- Purpose: carries the two rubber buffers that end the elbow's travel on a robot arm.
- Datum: centre of the floor of a slot in the arm; x across the arm, z out of the slot.
- Slot: 36.03 wide in x, 36 long, 8 deep, in ductile iron. Two M8 screws come up through its floor at x = ±9 and reach 13 mm past it.
- Buffers: 25 across, 20 long, each with an M6 stud 10 long. One faces +x, the other -x, with its outer face 38 from the centre.
- The elbow's flanks strike them square, from z = 12 upward.
- Load: 600 N m peak at 84 mm from the joint, so 7.1 kN along x, from either side.
- Room: the elbow passes at z = 47, its round boss 16 mm from the slot's centre along the slot, and a zero mark on that boss 14 mm from it.
- 400 a year.

The blow of 7.1 kN should go into the slot's wall and not into the screws. The block is therefore 36 mm wide and fits the slot closely. Between its rounded corners it bears on 22 x 8 mm, which gives 7,100 / 176 = 40 MPa.

It is 35 mm high. Each buffer sits at z = 22.5, so its upper edge is flush with the block's top, its back is supported but for 1.5 mm at each side, and it clears the arm by 2 mm. At that height the blow tips the block with 7.1 x 18.5 = 131 N m, measured from the middle of the slot's wall. Two M8 screws hold this with 3.7 kN each, a small part of their preload.

The block is milled from a sawn piece of C45, since a plain cuboid needs no tooling. The M8 threads come from below and end just under the M6 holes for the studs, which enter from both sides without meeting. At 24 mm along the slot it clears the elbow's boss by 4 mm and the mark on it by 2 mm.

CAD program (build123d, mm):

```python
"""Stop block. Stands in a slot of the arm, whose walls take the blow."""

import math
from collections import namedtuple
from build123d import *

ARM_LENGTH = 620
STOCK = 2.5
LEAD_IN = 0.5  # chamfer at the mouth of a fitted seat
EDGE_BREAK, CHAMFER_TIP = 0.4, 1  # on the cut edges that a hand meets; how far the chamfer mill's point runs below the face
STOP_3_R = 84
BLOCK_SIZE = (36, 24, 35)
BUFFER_3 = (25, 20)
FLOOR = Location()
WAYS = {"+X": (1, 0, 0), "-X": (-1, 0, 0), "+Y": (0, 1, 0), "-Y": (0, -1, 0), "+Z": (0, 0, 1), "-Z": (0, 0, -1)}
CUT = Mode.SUBTRACT


def facing(way, at=(0, 0, 0)):
    """The plane through a point that looks the given way."""
    return Plane(at, x_dir=(0, 1, 0) if "X" in way else (1, 0, 0), z_dir=WAYS[way])


def point(axis, level, at=(0, 0)):
    """A sketch's point at a level along an axis. Sketches across X are (y, z), across Y (x, z), across Z (x, y)."""
    return {"X": (level, *at), "Y": (at[0], level, at[1]), "Z": (*at, level)}[axis[-1]]


def outline(*corners):
    """A face from its corners (u, v) or (u, v, radius). A negative radius is a chamfer."""
    spots, arcs = [Vector(c[0], c[1]) for c in corners], []
    for k, corner in enumerate(corners):
        here, r = spots[k], corner[2] if len(corner) > 2 else 0
        back, ahead = (spots[k - 1] - here).normalized(), (spots[(k + 1) % len(spots)] - here).normalized()
        half = math.acos(max(-1, back.dot(ahead))) / 2
        reach = r / math.tan(half) if r > 0 else -r
        arcs.append((here + back * reach, here + (back + ahead).normalized() * (r / math.sin(half) - r) if r > 0 else None, here + ahead * reach))
    edges = []
    for (start, middle, end), following in zip(arcs, arcs[1:] + arcs[:1]):
        if middle is not None:
            edges.append(Edge.make_three_point_arc(start, middle, end))
        elif (end - start).length > 1e-6:
            edges.append(Edge.make_line(start, end))
        if (following[0] - end).length > 1e-6:
            edges.append(Edge.make_line(end, following[0]))
    return Face(Wire(edges))


def oblong(u, v, r=0):
    """A rectangle from u[0] to u[1] and v[0] to v[1] with round corners."""
    return outline((u[0], v[0], r), (u[1], v[0], r), (u[1], v[1], r), (u[0], v[1], r))


def plate(size, r=0, at=(0, 0)):
    return oblong((at[0] - size[0] / 2, at[0] + size[0] / 2), (at[1] - size[1] / 2, at[1] + size[1] / 2), r)


def across(axis, level):
    return {"X": Plane.YZ.offset(level), "Y": Plane.XZ.offset(-level), "Z": Plane.XY.offset(level)}[axis]


def round_ends(body, axis, edge):
    for end, r in zip((0, -1), edge):
        if r:
            fillet(body.faces().filter_by(getattr(Axis, axis)).sort_by(getattr(Axis, axis))[end].edges(), r)


def slab(axis, sketch, low, high, edge=(0, 0), to=None):
    """A sketch extruded along an axis from low to high, or lofted to a second one, with its low and its high edge rounded."""
    with BuildPart() as body:
        if to is None:
            extrude(across(axis, low) * sketch, high - low, dir=WAYS["+" + axis])
        else:
            loft([across(axis, low) * sketch, across(axis, high) * to], ruled=True)
        round_ends(body, axis, edge)
    return body.part


def turned(profile, way="+Z", at=(0, 0, 0)):
    """A profile of (radius, height) corners revolved about the way through a point."""
    plane = facing(way, at)
    with BuildPart() as body:
        revolve(Plane(at, x_dir=plane.x_dir, z_dir=-plane.y_dir) * outline(*profile), Axis(at, plane.z_dir))
    return body.part


Face_ = namedtuple("Face_", "name way level size r at depth", defaults=[(0, 0), STOCK + 1])  # a flat, within a rectangle with round corners
Seat = namedtuple("Seat", "name way mouth floor d at fit island", defaults=[[(0, 0)], False, 0])  # round and flat-bottomed; fit: H7, with a lead-in
Holes = namedtuple("Holes", "name way mouth depth d at kind frame sunk", defaults=["drill", FLOOR, False])  # kind: drill, tap, ream or counterbore; frame: of slanted holes; sunk: with a broken mouth
Rim = namedtuple("Rim", "name way level plans skip hole tool tip", defaults=[None, False, 10, CHAMFER_TIP])  # the broken edge of a face, round plans or inside holes; skip: where higher metal stands by; tool: across the chamfer mill
PITCH = {3: 0.5, 4: 0.7, 5: 0.8, 6: 1, 8: 1.25, 10: 1.5, 12: 1.75}
TAP_DRILL = {3: 2.5, 4: 3.3, 5: 4.2, 6: 5, 8: 6.8, 10: 8.5, 12: 10.2}


def point_angle(holes):
    return 180 if holes.kind == "counterbore" else 140


def drilled(holes):
    """The drill's diameter, and how deep its full diameter goes."""
    if holes.kind == "tap":
        return TAP_DRILL[holes.d], holes.depth + 2 * PITCH[holes.d]
    return (holes.d - 0.2, holes.depth + 1) if holes.kind == "ream" else (holes.d, holes.depth)


def rim_runs(rim):
    """A rim as runs of lines and arcs. The metal lies on their right, as the tool sees it."""
    runs, plane = [], across(rim.way[1], rim.level)
    for plan in rim.plans:
        for wire in Wire.combine((plan.outer_wire() - rim.skip).edges()) if rim.skip else [plan.outer_wire()]:
            run = (plane * wire).order_edges()
            on_the_right = run[0] @ 0.5 + (run[0] % 0.5).cross(Vector(WAYS[rim.way])) * EDGE_BREAK
            runs.append(run if (plane * plan).is_inside(on_the_right) != rim.hole else [edge.reversed() for edge in run[::-1]])
    return runs


def chamfer_along(edge, way, depth):
    """What a chamfer mill of 90 degrees sweeps beside a line or an arc."""
    start, up = edge @ 0, Vector(WAYS[way])
    left = up.cross(edge % 0)
    tip = start + left * (depth - EDGE_BREAK) - up * depth
    section = Face(Wire.make_polygon([tip, *[tip + (up + left * side) * (depth + EDGE_BREAK) for side in (-1, 1)]]))
    if edge.geom_type == GeomType.LINE:
        return Solid.extrude(section, edge @ 1 - start)
    return Solid.revolve(section, round(math.degrees(edge.length / edge.radius), 8), Axis(edge.arc_center, (start - edge.arc_center).cross(edge % 0)))


def cutters(feature):
    """The solids that a machined feature takes away."""
    axis, sign = feature.way[1], int(feature.way[0] + "1")
    if isinstance(feature, Rim):
        return [chamfer_along(edge, feature.way, feature.tip) for run in rim_runs(feature) for edge in run]
    if isinstance(feature, Face_):
        return [slab(axis, plate(feature.size, feature.r, feature.at), *sorted((feature.level, feature.level + sign * feature.depth)))]
    r = feature.d / 2
    if isinstance(feature, Seat):
        depth, inner = abs(feature.mouth - feature.floor), feature.island / 2
        rim = [(r, -LEAD_IN), (r + LEAD_IN, 0)] if feature.fit else [(r, 0)]
        profile = [(inner, -depth), (r, -depth), *rim, (inner, 0)]
    else:
        d, depth = drilled(feature)
        step = [(d / 2, -feature.depth), (r, -feature.depth)] if feature.kind in ("tap", "ream") else []
        rim = [(r, -EDGE_BREAK), (r + EDGE_BREAK, 0)] if feature.sunk else [(r, 0)]
        profile = [(0, -depth - d / 2 / math.tan(math.radians(point_angle(feature) / 2))), (d / 2, -depth), *step, *rim, (0, 0)]
    return [getattr(feature, "frame", FLOOR) * turned(profile, feature.way, point(axis, feature.mouth, at)) for at in feature.at]


BLOCK_Z = ARM_LENGTH - STOP_3_R
BLOCK_SCREWS = [(-9, BLOCK_Z), (9, BLOCK_Z)]
BUFFER_STUD = 10
BUFFER_3_LEVEL = BLOCK_SIZE[2] - BUFFER_3[0] / 2
BLOCK_HOLES = [Holes("screws", "-Z", 0, 15, 8, [(x, 0) for x, z in BLOCK_SCREWS], "tap")]
BLOCK_JIG = [Holes("buffer studs", way, side * BLOCK_SIZE[0] / 2, BUFFER_STUD + 1.5, 6, [(0, BUFFER_3_LEVEL)], "tap") for way, side in (("+X", 1), ("-X", -1))]
blank = slab("Z", plate(BLOCK_SIZE[:2], 1), 0, BLOCK_SIZE[2])
features = BLOCK_HOLES + BLOCK_JIG

with BuildPart() as piece:
    add(blank)
    for kind in (Face_, Seat, Holes, Rim):
        if cuts := [cutter for feature in features if isinstance(feature, kind) for cutter in cutters(feature)]:
            add(cuts, mode=CUT, clean=False)

result = piece.part
```
